The last planet stage of a roller drive needs a carrier that collects the torque of three planets and gives it to the output shaft: design for 2.9 N m, reversing, at 198 rpm.

Zero is the face toward the planets; measure away from them.
- Planets: 10 mm wide, centres at radius 10.725 mm, 120° apart, starting 0.15 mm from the face. They turn on hardened dowel pins 4.008 mm in diameter and 20 mm long, which should support at least 9 mm of each planet.
- Shaft: hexagon 12.01 mm across flats, its corners turned to 13.4 mm.
- Bearing: begins at 12.5 mm; only its inner ring, 19.2 mm across, may be touched. The still rim round it starts at 11.5 mm.
- Surrounding wall: 37 mm bore.
- Ring gear: stands still round the planets and ends level with zero, 30.97 mm across its tooth tips. The carrier must not rub on it.

Greased. One per roller, 100,000 rollers a year.

At 2.9 N m each pin pushes with 2,900 / (3 × 10.725) = 90 N and stands free at one end, so it needs a deep hole. The disc is 10.5 mm thick. Pins pressed flush with its back stand 9.5 mm out. The holes are reamed to 3.995 mm, a light press.

Room between shaft and pins is short. The hexagonal socket is turned so that a flat faces each pin, which leaves 2.7 mm of metal; a corner there would leave 1.8 mm. The disc is 30.4 mm across, to stay within the ring gear's tooth tips, with 2.5 mm outside each hole. That rim is the weakest place and needs a press test.

A boss 18.5 mm across continues to 12.5 mm and meets only the bearing's inner ring. It keeps the disc 1 mm from the still rim.

Two levels and through holes suit pressed and sintered steel. The socket is broached to 12.00 mm.

CAD program (build123d, mm):

```python
"""Output carrier."""

from math import cos, pi, sin
from build123d import *

PIN_D = 4
SECOND_PIN_L = 20
PIN_SEAT = PIN_D - 0.005
DRIVE_HEX = 12
MODULE = 0.55
SUN = 20
PLANET = 19
PLANETS = 3
ORBIT = MODULE * (SUN + PLANET) / 2
PIN_HOLES = [(ORBIT * cos(2 * pi * i / PLANETS), ORBIT * sin(2 * pi * i / PLANETS)) for i in range(PLANETS)]
SECOND_W = 10
PIN_SHORT = 0.5  # pressed flush with a carrier's back, the pins end inside their planets
OUTPUT_T = SECOND_PIN_L - SECOND_W + PIN_SHORT
CARRIER_D = 30.4
CARRIER_L = OUTPUT_T + 2
SOCKET_SPIN = 90  # the socket's corners lie between the pin holes
ABUTMENT_D = 18.5
BASE = (Align.CENTER, Align.CENTER, Align.MIN)


def hexagon(across, z=0, spin=0):
    with BuildSketch(Plane.XY.offset(z)) as outline:
        RegularPolygon(across / 2, 6, major_radius=False, rotation=spin)
    return outline.sketch


with BuildPart() as carrier:
    Cylinder(CARRIER_D / 2, OUTPUT_T, align=BASE)
    Cylinder(ABUTMENT_D / 2, CARRIER_L, align=BASE)
    extrude(hexagon(DRIVE_HEX, spin=SOCKET_SPIN), CARRIER_L, mode=Mode.SUBTRACT)
    with Locations(*PIN_HOLES):
        Hole(PIN_SEAT / 2)

result = carrier.part
```
